The middle body of a sealed, fanless 5 kW servo motor holds the wound stator, joins the two end parts 116 mm apart and sheds about 150 W; 3,000 are needed a year. Measured from its front face, the steel stator (160.25 ±0.06 mm across, 96 long) starts at 13.5 mm, and its winding head, 149 mm across, stands out 13 mm in front of it. The stator must stay gripped against 71.6 N m with the body at 100 °C, and a 3.1 mm notch at radius 78, 15° from horizontal, clocks it. Angles run anticlockwise from the right, seen from behind. Both end parts have 160.98 mm spigots, 6 long, that carry O-rings, 161.9 mm across and 1.8 mm from the shoulder, and must run true to the stator within 0.03 mm, and M8 screws on a 90 mm radius: at 31°, 121°, 211° and 301° at both ends, and also at 149° and 329° behind. M12 mounting bolts pass the corners at (±70.7, ±70.7) and need 15 mm of room around them, and the whole must stay within 176 mm square.

One section serves the whole length, so I extrude it in 6063-T6 and saw it to 116 mm. The die gives the cooling ribs and eight screw ports at tap-drill size for nothing.

The outline is 170 mm square with R15 reliefs at the corners. Three ribs stand on either side of a 20 mm flat, and the groove floors lie on an 85 mm radius, which leaves 5 mm of wall over the stator.

The outside, about 0.11 m² with the ribs, doesn't shed 150 W by itself: at 100 °C in 40 °C air, with 11 W/m²K, it gives off 0.11 × 60 × 11 = 73 W. The other 77 W must leave through the end parts, so for its full rating the motor has to be bolted to metal that carries heat away, such as a painted aluminium plate of 400 × 400 × 20 mm. The paint matters, because bare aluminium hardly radiates and gives off only about 5 W/m²K. The plate's free surface, about 0.3 m², gives off 77 W at 77 / (0.3 × 11) = 23 K above the air, which leaves 37 K to drive the heat there through the body, the front end part and their joints. I ask the lead engineer to state this mounting in the motor's data sheet as a condition of the full rating.

The bore is 160 mm, so the stator is shrunk in 0.25 mm tight. At the loosest limits, 0.17 mm, the grip lasts about 92 K, to 112 °C. The mean hoop stress is about 0.25 / 160 × 70,000 = 110 MPa, and the thin flats see more.

A land with the extruded 150 mm bore stops the stator at 13.5 mm and carries a dowel hole for the notch. The 161 mm seats are bored last, with the stator in, because the shrink fit stretches them. Threads are 22 mm deep.

The part in FreeCAD (millimetres):

```python
"""Frame: z runs rearward from its front face; seen from behind, x points right and y up.

FRAME_Z, LAND_Z, STACK_Z and BRACKET_Z count from the motor's mounting face, 19.5 mm further forward.
"""

import FreeCAD as App
import Part
from FreeCAD import Vector
from math import acos, cos, degrees, radians, sin, sqrt


def polar(radius, angle):
    return radius * cos(radians(angle)), radius * sin(radians(angle))


def around(radius, angles):
    return [polar(radius, angle) for angle in angles]


def spread(count, first=0):
    return [first + 360 * k / count for k in range(count)]


TAP_DRILL = {2.5: 2.05, 3: 2.5, 4: 3.3, 5: 4.2, 6: 5.0, 8: 6.8}
LEAD_IN = 0.5
FRAME_Z = 19.5
BRACKET_Z = 135.5
FRAME_L = BRACKET_Z - FRAME_Z
MOUNT_PCD = 200
MOUNT_HOLES = around(MOUNT_PCD / 2, spread(4, 45))
BODY_W, RELIEF_R, EDGE_R = 170, 15, 1.5
TOP = BODY_W / 2
RELIEF_X = MOUNT_HOLES[0][0] - RELIEF_R
FLAT_W, RIB_W, RIB_X, RIB_R, LAND_X = 20, 3.2, (16.4, 24.4, 32.4), 0.4, 39
TIE_R, TIE_ANGLES, SHORT_ANGLES = 90, spread(4, 31), spread(2, 149)
TIES, SHORTS = around(TIE_R, TIE_ANGLES), around(TIE_R, SHORT_ANGLES)
PORTS = TIES + around(TIE_R, spread(4, 59))
PORT_THREAD = 22
SPIGOT_D, SPIGOT_L, SEAL_LEAD = 161, 6, (0.75, 1.8)  # the lead-in opens wider than the spigot's O-ring: radial, axial
PROFILE_BORE, LAND_Z = 150, 26.5  # the land between the front end part's spigot and the stator keeps the extruded bore
STACK_Z = 33
TEETH = 12
TOOTH_ANGLES = spread(TEETH, 15)
STATOR_D = 160
DOWEL_D = 3
DOWEL_FIT = 0.02
DOWEL_R, DOWEL_ANGLE = 78, TOOTH_ANGLES[0]  # one dowel clocks the stator while the frame is hot
STATOR_DOWEL = polar(DOWEL_R, DOWEL_ANGLE)
ORIGIN, Z_AXIS = Vector(0, 0, 0), Vector(0, 0, 1)


def segment(x0, y0, x1, y1):
    return Part.LineSegment(Vector(x0, y0, 0), Vector(x1, y1, 0)).toShape()


def arc(x, y, radius, first, last):
    """An arc about (x, y), counterclockwise between two angles in degrees."""
    return Part.makeCircle(radius, Vector(x, y, 0), Z_AXIS, first, last)


def drills(places, d, z, depth):
    return [Part.makeCylinder(d / 2, depth, Vector(x, y, z)) for x, y in places]


def recess(mouth, way, depth):
    """The (radius, z) line of a body spigot's seat, from its mouth to its floor."""
    return [(SPIGOT_D / 2 + SEAL_LEAD[0], mouth), (SPIGOT_D / 2, mouth + way * SEAL_LEAD[1]), (SPIGOT_D / 2, mouth + way * depth)]


def bore(line):
    points = [Vector(r, 0, z) for r, z in [(0, line[0][1]), *line, (0, line[-1][1])]]
    return Part.Face(Part.makePolygon(points + points[:1])).revolve(ORIGIN, Z_AXIS, 360)


FRAME_BORES = [[*recess(FRAME_L, -1, SPIGOT_L), (STATOR_D / 2, FRAME_L - SPIGOT_L - LEAD_IN), (STATOR_D / 2, STACK_Z - FRAME_Z), (PROFILE_BORE / 2 - 0.5, STACK_Z - FRAME_Z)],
               [*recess(0, 1, LAND_Z - FRAME_Z), (PROFILE_BORE / 2 - 0.5, LAND_Z - FRAME_Z)]]


def groove(x0, x1):
    """The edges of one groove in the top side, with its floor on the cylinder of radius TOP."""
    # the groove beside the middle flat has a sharp inner floor corner
    r0 = RIB_R if x0 > FLAT_W / 2 + 1 else 0
    c0, c1 = x0 + r0, x1 - RIB_R
    y0 = sqrt((TOP + r0) ** 2 - c0 ** 2)
    y1 = sqrt((TOP + RIB_R) ** 2 - c1 ** 2)
    a0 = degrees(acos(c0 / (TOP + r0)))
    a1 = degrees(acos(c1 / (TOP + RIB_R)))
    edges = [
        arc(x0 - RIB_R, TOP - RIB_R, RIB_R, 0, 90),
        segment(x0, TOP - RIB_R, x0, y0),
        arc(0, 0, TOP, a1, a0),
        arc(c1, y1, RIB_R, 180 + a1, 360),
        segment(x1, y1, x1, TOP - RIB_R),
        arc(x1 + RIB_R, TOP - RIB_R, RIB_R, 90, 180),
    ]
    if r0:
        edges.append(arc(c0, y0, r0, 180, 180 + a0))
    return edges


def frame_profile():
    """The extrusion: a square with its corners relieved for the mounting bolts, and grooves whose floors lie on one cylinder."""
    xs = [FLAT_W / 2, *(x + side * RIB_W / 2 for x in RIB_X for side in (-1, 1)), LAND_X]
    half = []
    for x0, x1 in zip(xs[::2], xs[1::2]):
        half += groove(x0, x1)
    for x0, x1 in zip(xs[1:-1:2], xs[2::2]):
        half.append(segment(x0 + RIB_R, TOP, x1 - RIB_R, TOP))
    half += [
        segment(LAND_X + RIB_R, TOP, RELIEF_X - EDGE_R, TOP),
        arc(RELIEF_X - EDGE_R, TOP - EDGE_R, EDGE_R, 0, 90),
        segment(RELIEF_X, TOP - EDGE_R, RELIEF_X, RELIEF_X + RELIEF_R),
    ]
    quarter = half + [edge.mirror(ORIGIN, Vector(1, 0, 0)) for edge in half]
    quarter.append(segment(-FLAT_W / 2 + RIB_R, TOP, FLAT_W / 2 - RIB_R, TOP))
    quarter.append(arc(RELIEF_X + RELIEF_R, RELIEF_X + RELIEF_R, RELIEF_R, 180, 270))
    edges = [edge.rotated(ORIGIN, Z_AXIS, side) for side in spread(4) for edge in quarter]
    return Part.Face(Part.Wire(Part.sortEdges(edges)[0]))


frame = frame_profile().extrude(Vector(0, 0, FRAME_L))
frame = frame.cut(Part.makeCylinder(PROFILE_BORE / 2, FRAME_L))
for line in FRAME_BORES:
    frame = frame.cut(bore(line))

holes = drills(PORTS, TAP_DRILL[8], 0, FRAME_L)
holes += drills([STATOR_DOWEL], DOWEL_D - DOWEL_FIT, 0, STACK_Z - FRAME_Z)
holes += drills(TIES, 8, 0, PORT_THREAD)
holes += drills(TIES + SHORTS, 8, FRAME_L - PORT_THREAD, PORT_THREAD)
for hole in holes:
    frame = frame.cut(hole)

result = frame
Part.show(result)
```
